- Job: in a prosthetic arm, keep a wrist arch from dropping off the spigot on which it swivels.
- Datum: centre of the spigot's flat lower end, Z up into the spigot.
- Spigot: 18 mm across, nylon. Its end offers two places for fasteners, 11.5 mm deep: at (0.2, 5.7), and at (−2.0, −3.75), where a steel post with a 3.2 mm bore stands inside.
- Arch: it turns through 82° round the spigot. Its ledge lies at z = 0.3 and reaches inward to 18.3 mm diameter. The recess below the ledge is 24.6 mm across; the arch's underside is at z = −2.4.
- Below: a flat foam pad is stuck to this part and faces the wearer's wrist.
- Load: the wearer's 5 N m tilts the arch and puts about 200 N on one side of the rim.
- Sweat and rain, −20 to 50 °C.
- 400 a year.

The part is a washer that must hold 200 N at its rim and stay flat on the skin side. A 24 mm disc leaves 0.3 mm all round in the recess and overlaps the ledge by almost 3 mm.

I cut it by laser from 3.04 mm aluminium 6061-T6 sheet, so it needs no tool, and anodise it against sweat. Two 3.2 mm holes match the places in the spigot. They are countersunk to 5.5 mm from below, so the screw heads do not lift the foam.

The weakest section runs across both countersinks: (24 − 2 × 5.5) × 3.04²/6 = 20 mm³. With 200 N at 12 mm it sees 120 MPa, under half the alloy's yield of about 275 MPa. The disc stands 0.6 mm below the arch, where the foam covers it.

The model, in OpenSCAD:

```openscad
// Swivel disc. Z = 0 is its underside.

$fn = 96;

FORMER_HEAD = 5.5;
FORMER_CLEAR = 3.2;
DISC_D = 24;
DISC_T = 3.04;
DISC_SCREW_AT = [5.7, 88];
FAN_POST = [3.2, 6, 4];
FAN_ANGLE = 17;
eps = 0.01;

function polar(r, angle) = [r * cos(angle), r * sin(angle)];

FAN_POST_AT = polar(FAN_POST[1] / sqrt(2), 225 + FAN_ANGLE);
DISC_SCREWS = [polar(DISC_SCREW_AT[0], DISC_SCREW_AT[1]), FAN_POST_AT];

// Screw hole with a 90 degree countersink in the underside
module screw_hole() {
    translate([0, 0, -eps]) {
        cylinder(d = FORMER_CLEAR, h = DISC_T + 2 * eps);
        cylinder(r1 = FORMER_HEAD / 2 + eps, r2 = 0, h = FORMER_HEAD / 2 + eps);
    }
}

difference() {
    cylinder(d = DISC_D, h = DISC_T);
    for (spot = DISC_SCREWS)
        translate(spot) screw_hole();
}
```
